A walking toy has one such leg on each side, so 10,000 a year. It hangs on three crank pins, 4 mm in diameter and 3 mm long, and circles with them on a radius of 15 mm without turning. Measured from the middle of the leg's lower edge, the pins are at (0, 56) and (±37.5, 12). Each has a crank face at one end and a 5.5 mm washer at the other, and the leg must stay free between them. While the legs stand, the two share 1.4 N of body weight. The toy's centre of mass wanders up to 25 mm from the leg's middle, and is then about 45 mm up; the toy must not tip at 10°. A held leg takes 2.6 N at one pin. The leg may be no longer than 120 mm and no taller than 112 mm. It works on dry tables and floors.

To stay upright at 10° the foot must reach at least 25 + 45 x tan 10° = 33 mm each way. An equilateral triangle of side 110 mm with 3 mm corners gives a flat foot of 99.6 mm, nearly 50 mm each way. It measures 105.6 x 92.3 mm, inside the limits, and surrounds all three pins with plenty of wood: the lower holes keep 6.9 mm to the slanted edge.

I cut it by laser from 2.5 mm plywood. On pins 3 mm long that leaves 0.5 mm of float, so the washers can be tightened fully without gripping the leg.

The holes are 4.5 mm. Three cranks on one rigid plate would bind with close holes, because any error in their spacing or angle has nowhere to go; 0.5 mm of play takes it up. The 5.5 mm washer still covers the hole all round when the leg sits to one side. The plate is symmetrical and fits either side of the toy.

The part in FreeCAD (millimetres):

```python
"""Leg."""

import math
import FreeCAD as App
import Part
from FreeCAD import Vector

SIDES = (-1, 1)
PLY = 2.5
TRIANGLE = 110
SLOPE = 60
TIP_RADIUS = 3
APEX = TRIANGLE * math.sin(math.radians(SLOPE))
AXLE_PITCH = 75
AXLE_HEIGHT = 12
SHAFT_HEIGHT = 56
AXLES = [(side * AXLE_PITCH / 2, AXLE_HEIGHT) for side in SIDES]
SHAFT = (0, SHAFT_HEIGHT)
AXES = [SHAFT, *AXLES]
PIN = 4
PIN_PLAY = 0.5


def triangle():
    corners = [
        Vector(-TRIANGLE / 2, 0, 0),
        Vector(TRIANGLE / 2, 0, 0),
        Vector(0, APEX, 0),
    ]
    outline = Part.Face(Part.makePolygon(corners + corners[:1]))
    plate = outline.extrude(Vector(0, 0, PLY))
    tips = [e for e in plate.Edges if e.BoundBox.ZLength > PLY / 2]
    return plate.makeFillet(TIP_RADIUS, tips)


leg = triangle()
holes = [
    Part.makeCylinder((PIN + PIN_PLAY) / 2, PLY + 2, Vector(x, y, -1))
    for x, y in AXES
]
leg = leg.cut(holes)

result = leg
Part.show(result)
```
